Housing of a quarter-turn ball valve in a suction line. Distances run from the ball's centre.

- Ball 16.5 mm, put in along the flow axis after the stem.
- Lower seat: 13.6 mm across, back at 8.2 mm; behind it a 10 x 1.5 mm O-ring, squeezed 0.3 mm.
- Stem, square to the flow and fitted from inside: flange 9.2 mm, outer face at 8.3 mm; shaft 7.25 mm with a 7 x 1.5 mm O-ring.
- Lever: 10 mm journal reaching in to 13.5 mm; hub back at 18.4 mm; below it a lug 50° wide, 8.1 mm radius, 4.5 mm long. Shut, the lug points left as seen from the lever, square to the flow. Travel 90°, anticlockwise to open; 117 N on the lug.
- Upper closure, PP, permanent and airtight: 19.2 mm spigot, 20.1 mm from 12 to 15 mm, where its 23 mm flange lands.
- Lower port: 1/4-18 NPT nipple, end at 17.1 mm, wrench-tightened.
- Vacuum 0.9 bar; fertiliser and disinfectants.
- No unscrewing cores.
- 20,000 a year.

The closure is PP and has to be permanent, so the body is PP too and the two are welded. The spigot's 20.1 mm band melts into a 19.4 mm bore over 1.5 mm. Above it the bore opens to 21 mm, a trap of 44 mm³ for about 37 mm³ of melt. The wall there is only 1 mm.

A split mould with cores for chamber, port and stem forms the body; the port's thread is cut afterwards. The chamber is straight and open at the top, so seat, stem and ball all enter there. A flat-floored way beside it lets the stem's flange pass.

The seat's recess ends at 9.4 mm, which squeezes its O-ring by 0.3 mm. The stem's O-ring sits in a 9.55 mm gland, squeezed 23%, and the lever's journal closes it. A 140° notch in the boss takes the 50° lug and leaves 90° of travel. The lug bears on 12 mm²: 117 / 12 = 10 MPa.

The model, in FreeCAD:

```python
"""Valve body."""

from math import atan, cos, degrees, pi, radians, sin, tan
import FreeCAD as App
import Part
from FreeCAD import Vector

DRAFT, PIN_DRAFT = 1.0, 0.6
PLAY = 0.25
PIPE_D, PITCH, TAPER, CREST, ROOT = 12.13, 1.411, 1 / 16, 0.36, 0.39
HAND_TIGHT, WRENCH_TURNS = 5.79, 1.5  # 1/4-18 NPT; the turns past hand tight wedge the two tapers, whose PTFE tape isn't drawn
SOCKET_D, SOCKET_TURNS, SOCKET_L = PIPE_D - WRENCH_TURNS * PITCH * TAPER, (-1.75, 6.25), 12.5
GROOVE_RIM = 0.41  # pitches; past every crest, and short of the sharp vee
NIPPLE_IN = HAND_TIGHT + WRENCH_TURNS * PITCH
VALVE_D, VALVE_HALF, VALVE_END, END_AF, END_D = 23.0, 17.0, 25.0, 19.0, 20.6
BOSS_ROOT_D, BOSS_D, BOSS_END = 17.5, 16.2, 18.0
ORIFICE = 7.94
ROOM_D, ROOM_HALF, SPIGOT_D, RETAINER_T = 17.2, 6.6, 19.4, 2.0
TRAP_W = 0.8
TRAP_L = 1.5
SEAT_D = 13.6
SEAT_BACK = 8.2
SEAT_SQUEEZE = 0.3
STEM_BORE = 7.5
FLANGE_D = 9.2
FLANGE_FACE = 8.3
RING_CORD = 1.5
GLAND_D = 9.55
GLAND_FLOOR = 11.2
DRIVE_START = 13.5
JOURNAL_D = 10.0
BODY_TOP, RECESS_FLOOR = VALVE_HALF - RETAINER_T, SEAT_BACK + RING_CORD - SEAT_SQUEEZE
LUG_H, LUG_ANGLE, TURN = 4.5, 50.0, 90.0


def revolved(points):
    """Revolves (radius, z) points about Z."""
    outline = Part.makePolygon([Vector(r, 0, z) for r, z in points + points[:1]])
    return Part.Face(outline).revolve(Vector(0, 0, 0), Vector(0, 0, 1), 360)


def to_front(part):
    """Turns a part from +z to -y, along the valve's stem."""
    return part.rotated(Vector(0, 0, 0), Vector(1, 0, 0), 90)


def flipped(part):
    """Turns a part from +z to -z."""
    return part.rotated(Vector(0, 0, 0), Vector(1, 0, 0), 180)


def thread_r(z, rise):
    """The socket thread's radius at z from the male's tip, so many pitches outside its pitch line."""
    return (SOCKET_D + z * TAPER) / 2 + rise * PITCH


def groove(first, last):
    """The socket thread's groove from one turn to another, counted along +z from the male's tip."""
    start, turns, slope = first * PITCH, round(last - first), atan(TAPER / 2)
    # One edge per turn
    helix = Part.Wire([
        Part.makeHelix(PITCH, PITCH, thread_r(start, 0) + k * PITCH * sin(slope), degrees(slope))
        .Edges[0]
        .translated(Vector(0, 0, start + k * PITCH * cos(slope)))
        for k in range(turns)
    ])
    corners = (ROOT, -1), (ROOT, 1), (-GROOVE_RIM, 1), (-GROOVE_RIM, -1)
    points = [Vector(thread_r(start, h), 0, start + side * PITCH * (0.25 - h * tan(pi / 6))) for h, side in corners]
    profile = Part.makePolygon(points + points[:1])
    thread = helix.makePipeShell([profile], True, True)
    return thread.rotated(Vector(0, 0, 0), Vector(0, 0, 1), 360 * first - 90)


def socket():
    """The room of the lower port, drawn upward and flipped into place: seat recess, orifice, and the taper bore for its thread"""
    tip, floor, recess = VALVE_END - NIPPLE_IN, VALVE_END - SOCKET_L, (SEAT_D + PLAY) / 2
    return revolved([
        (0, VALVE_END), (thread_r(NIPPLE_IN, ROOT) + 0.2, VALVE_END), (thread_r(NIPPLE_IN - 1, -CREST), VALVE_END - 1),
        (thread_r(floor - tip, -CREST), floor), (ORIFICE / 2 + 0.05, floor), (ORIFICE / 2, RECESS_FLOOR), (recess, RECESS_FLOOR),
        (recess, ROOM_HALF + 0.5), (recess + 0.5, ROOM_HALF), (0, ROOM_HALF),
    ])


def valve_end():
    """The hexagon at the lower end of the valve."""
    end = revolved([
        (0, -VALVE_HALF), (END_D / 2, -VALVE_HALF), (END_D / 2 - 0.15, -(VALVE_END - 1)),
        (END_AF / 2 - 0.5, -VALVE_END), (0, -VALVE_END),
    ])
    # Each slab gives two opposite flats, with their draft
    top = END_AF / 2
    bottom = top - (VALVE_END - VALVE_HALF) * tan(radians(DRAFT))
    corners = (-top, -VALVE_HALF), (top, -VALVE_HALF), (bottom, -VALVE_END), (-bottom, -VALVE_END), (-top, -VALVE_HALF)
    slab = Part.Face(Part.makePolygon([Vector(x, -END_AF, z) for x, z in corners])).extrude(Vector(0, 2 * END_AF, 0))
    for angle in (0, 60, 120):
        end = end.common(slab.rotated(Vector(0, 0, 0), Vector(0, 0, 1), angle))
    return end


def stem_way():
    """The stepped bore for the stem, its O-ring and the lever's journal"""
    journal = (JOURNAL_D + PLAY) / 2
    return to_front(revolved([
        (0, FLANGE_FACE), (STEM_BORE / 2, FLANGE_FACE), (STEM_BORE / 2 + 0.04, GLAND_FLOOR), (GLAND_D / 2, GLAND_FLOOR),
        (GLAND_D / 2 + 0.02, DRIVE_START - 0.4), (journal, DRIVE_START), (journal + 0.05, BOSS_END), (0, BOSS_END),
    ]))


def notch():
    """A wedge about the stem that starts at the lug's upper side."""
    angle = TURN + LUG_ANGLE
    rim = [radians(LUG_ANGLE / 2 - a) for a in (angle, angle / 2, 0)]
    apex = Vector(0, -BOSS_END, 0)
    points = [apex] + [Vector(-BOSS_D * cos(a), -BOSS_END, BOSS_D * sin(a)) for a in rim] + [apex]
    # Leaning along the wedge's middle gives both of its walls their draft
    lean = LUG_H * tan(radians(PIN_DRAFT)) / sin(radians(angle / 2))
    return Part.Face(Part.makePolygon(points)).extrude(Vector(-lean * cos(rim[1]), LUG_H, lean * sin(rim[1])))


body = Part.makeCylinder(VALVE_D / 2, VALVE_HALF + BODY_TOP, Vector(0, 0, -VALVE_HALF))
body = body.fuse(valve_end())
body = body.fuse(to_front(revolved([(0, 0), (BOSS_ROOT_D / 2, 0), (BOSS_D / 2, BOSS_END), (0, BOSS_END)])))

# Ball chamber, the bore for the retainer with its flash trap, and the flat-floored way for the stem's flange
step, trap = ROOM_HALF - PLAY, SPIGOT_D / 2 + TRAP_W
body = body.cut(revolved([
    (0, -ROOM_HALF), (ROOM_D / 2, -ROOM_HALF), (ROOM_D / 2 + 0.12, step), (SPIGOT_D / 2 - 0.07, step), (SPIGOT_D / 2, BODY_TOP - TRAP_L),
    (trap, BODY_TOP - TRAP_L), (trap, BODY_TOP), (0, BODY_TOP),
]))
flange_w = FLANGE_D + 0.4
body = body.cut(Part.makeBox(flange_w, FLANGE_FACE, 2 * ROOM_HALF, Vector(-flange_w / 2, -FLANGE_FACE, -ROOM_HALF)))
body = body.cut(flipped(socket()))
body = body.cut(stem_way())

# The notch whose ends stop the lever
body = body.cut(notch()).removeSplitter()

body = body.cut(flipped(groove(*SOCKET_TURNS).translated(Vector(0, 0, VALVE_END - NIPPLE_IN))))

result = body
Part.show(result)
```
